A camera dolly's steering is locked by a hand knob that pulls on a vertical 6.35 mm bolt. The knob presses on top of a 2.3 mm aluminium web with a 12.7 mm hole. This part carries that force to a block below, so that the web doesn't bend.

Measured up from the top of the block's floor:

- The underside of the web is at 27.3 mm.
- The floor is 7.2 mm thick, with a 12.7 mm hole on the bolt's axis. A kingpin fills the hole's lower 4.5 mm and must stay free. Four tapped 6-32 holes on a 19.56 mm circle also go through the floor.
- The block's side walls stand 22 mm apart.
- Force: about 800 N along the bolt.
- One per dolly, 200 a year.

This is a plain compression sleeve, turned from 6061 bar. Its length between shoulder and top is 27.3 mm, so it fills the space between floor and web.

The outside is 18 mm. That leaves 2 mm to each side wall and a ring of 128 mm² around the 12.7 mm hole. The four tapped holes take 8 mm² of it, so 800 N presses on the floor with about 7 MPa. The bore of 6.8 mm clears the bolt.

A pilot of 12.64 mm drops 2 mm into the floor's hole and keeps the sleeve centred while the web goes over it. It ends 0.7 mm above the kingpin, so the clamping force goes through the shoulder and never onto the pin.

The model, in OpenSCAD:

```openscad
// Pivot sleeve.

$fn = 96;

QUARTER_CLEAR = 6.8;
EDGE = 0.3; // lead-in chamfer
CHANNEL = 38.1;
WALL = 2.3;
WHEEL_D = 124.5;
AXLE_Z = WHEEL_D / 2;
FRAME_GAP = 3.2;
SPACER_T = 4.5;
PILOT_H = 2;
BEAM_TOP = AXLE_Z + CHANNEL / 2;
SPINE_FOOT = BEAM_TOP + FRAME_GAP;
DECK = SPINE_FOOT + CHANNEL;
MOUNT_FLOOR = 7.2;
MOUNT_Z = BEAM_TOP + SPACER_T;
KINGPIN_D = 12.64;
PIVOT_SLEEVE_D = 18;
PIVOT_SLEEVE_L = DECK - WALL - MOUNT_Z - MOUNT_FLOOR;

// Takes the knob's force from the web down to the block's floor
module pivot_sleeve() {
    bore = QUARTER_CLEAR / 2;
    pilot = KINGPIN_D / 2;
    out = PIVOT_SLEEVE_D / 2;

    rotate_extrude()
        polygon([
            [bore, -PILOT_H],
            [pilot - EDGE, -PILOT_H],
            [pilot, EDGE - PILOT_H],
            [pilot, 0],
            [out, 0],
            [out, PIVOT_SLEEVE_L - EDGE],
            [out - EDGE, PIVOT_SLEEVE_L],
            [bore, PIVOT_SLEEVE_L]
        ]);
}

pivot_sleeve();
```
